Design the bracket that carries a swinging wheel cover, which is a floor robot's corner bumper. In mm, u runs out from the robot's centre, v across, z up from the floor.

- Chassis: top at z 73, edge at u 125. M3 threads at u 92 and 118, v ±28; at u 105 a 3.2 hole (v −22.5) and a 3.2 × 4.4 slot (v +22.5).
- Keep clear: a mount, u 89.5 to 122.5, v ±19.5, up to z 80.2; the wheel, from u 129, up to z 80.
- Cover: its knuckle, 40.4 wide, turns on a 4 mm pin at u 143, z 98. Its tail, underside z 94, rests at u 89.
- Tail spring: on an M3 shoulder screw, 4 × 16, at u 96, head at z 108.5.
- Microswitch: 6.4 thick, centred on v 0; its two holes are 9.5 apart about u 74, at z 91.5.

Lifting the robot pulls the pin up with 55 N and presses the rest with 25 N. Yearly need: 200.

Hinge, rest, spring and switch must keep their places to each other, so one piece carries them all. It has to bridge the mount. At 200 a year, sintered PA12 gives that shape without a tool.

Two cheeks, 4 mm thick and 41 apart inside, pass the mount with 1 mm each side. A cross wall and a bridge join them. The bridge's underside, at z 82, clears the mount's screws by 1.8. Beyond the chassis the cheeks rise over the wheel. Each takes 27.5 N, and 10 mm from the pin that makes about 4 MPa in a section 4 by 10.3.

The bridge's top is at z 92.5, where the shoulder screw puts its head at 108.5. A pad 1.5 high meets the tail. A 7 mm wall behind the switch takes its screws.

Four ears match the chassis threads. One 3 mm peg locates the piece in the hole, and the other squares it in the slot. The cheeks' 4.1 bores are drilled in line after printing, since the pin must pass through both.

The model, in CadQuery:

```python
"""Pod carrier. Stands on the chassis astride the drive's rubber mount, and carries the pod's hinge, rest, spring and switch."""

import math
import cadquery as cq

WHEEL_R = 40
AXLE_Z = WHEEL_R
BRACKET_TOP = 26.5
PAD_SQUEEZED = 3.5
HINGE_U = 143
HINGE_Z = 98
HINGE_W = 49
KNUCKLE_D = 9.5
RAIL_T = 4
CHEEK_BORE = 4.1
TAIL_STEP = 86
TAIL_T = 8
REST = (4, 15)
CARRIER_U, CARRIER_WALL, BRIDGE_U, BRIDGE_Z, SPRING_U = 85, 3, 101, 82, 96
CARRIER_EARS, EAR_V, EAR_D, EAR_T, PEG_U, PEG = (92, 118), 28, 7, 5, 105, (3, 2.5)  # pegged and screwed to the chassis
SPRING_L = 11.5
SPRING_Z = 97
SHOULDER = (4, 16)
SWITCH_U, SWITCH_Z, SWITCH_WALL = 74, 91.5, 7
SWITCH_CASE = (19.8, 10.2, 6.4)
SWITCH_HOLES = 9.5
CHASSIS_Z = AXLE_Z + BRACKET_TOP + PAD_SQUEEZED
CHASSIS_T = 3
CHASSIS_TOP = CHASSIS_Z + CHASSIS_T
CHASSIS_U = 125
TAP_PILOT = {2.2: 1.8, 2.9: 2.4}
CLEAR = {2.2: 2.5, 2.9: 3.2, 3: 3.4, 4: 4.5}
SWITCH_EARS = [(s * SWITCH_HOLES / 2, 0) for s in (-1, 1)]
EARS = [(u, s * EAR_V) for u in CARRIER_EARS for s in (-1, 1)]
PEGS = [(PEG_U, s * (HINGE_W - RAIL_T) / 2) for s in (-1, 1)]
REST_Z = HINGE_Z - TAIL_T / 2
SHOULDER_Z = SPRING_Z + SPRING_L - SHOULDER[1]

low, r, thick = CHASSIS_TOP, KNUCKLE_D / 2 + 0.5, SWITCH_CASE[2]
start = (False, True, False)

cheeks = (
    cq.Workplane("XZ", origin=(0, -HINGE_W / 2, 0))
    .polyline([
        (CARRIER_U, low), (CHASSIS_U, low), (HINGE_U - 10, HINGE_Z - 8), (HINGE_U, HINGE_Z - r),
        (HINGE_U, HINGE_Z + r), (CHASSIS_U + 7, HINGE_Z + 2), (CHASSIS_U - 5, SHOULDER_Z), (CARRIER_U, SHOULDER_Z),
    ])
    .close()
    .extrude(-RAIL_T)
    .moveTo(HINGE_U, HINGE_Z).circle(r).extrude(-RAIL_T)
    .moveTo(HINGE_U, HINGE_Z).circle(CHEEK_BORE / 2).cutBlind(-RAIL_T)
    .mirror("XZ", union=True)
)

wall = cq.Workplane(origin=(CARRIER_U, 0, low)).box(CARRIER_WALL, HINGE_W, SHOULDER_Z - low, centered=start)
bridge = cq.Workplane(origin=(CARRIER_U, 0, BRIDGE_Z)).box(
    BRIDGE_U - CARRIER_U, HINGE_W, SHOULDER_Z - BRIDGE_Z, centered=start
)
rest = cq.Workplane(origin=(TAIL_STEP + 1, 0, SHOULDER_Z)).box(*REST, REST_Z - SHOULDER_Z, centered=start)  # the tail's rest
spring_hole = cq.Workplane(origin=(SPRING_U, 0, SHOULDER_Z)).circle(2).extrude(-7)  # for an M3 insert

switch_start = SWITCH_U - SWITCH_CASE[0] / 2 + 1
switch_wall = cq.Workplane(origin=(switch_start, thick / 2, low)).box(
    CARRIER_U - switch_start, SWITCH_WALL, SWITCH_Z + 3.5 - low, centered=False
)
switch_pilots = (
    cq.Workplane("XZ", origin=(SWITCH_U, thick / 2, SWITCH_Z))
    .pushPoints(SWITCH_EARS)
    .circle(TAP_PILOT[2.2] / 2)
    .extrude(-SWITCH_WALL)
)

ears = (
    cq.Workplane(origin=(0, 0, low))
    .pushPoints([(u, math.copysign(HINGE_W / 2, v)) for u, v in EARS])
    .rect(EAR_D, 2 * EAR_V - HINGE_W)
    .extrude(EAR_T)
    .pushPoints(EARS).circle(EAR_D / 2).extrude(EAR_T)
    .pushPoints(EARS).circle(CLEAR[3] / 2).cutBlind(EAR_T)
)
pegs = cq.Workplane(origin=(0, 0, low)).pushPoints(PEGS).circle(PEG[0] / 2).extrude(-PEG[1])

carrier = (
    cheeks
    .union(wall)
    .union(bridge)
    .union(rest)
    .cut(spring_hole)
    .union(switch_wall)
    .cut(switch_pilots)
    .union(ears)
    .union(pegs)
    .edges("<Z").chamfer(0.5)
)

result = carrier
```
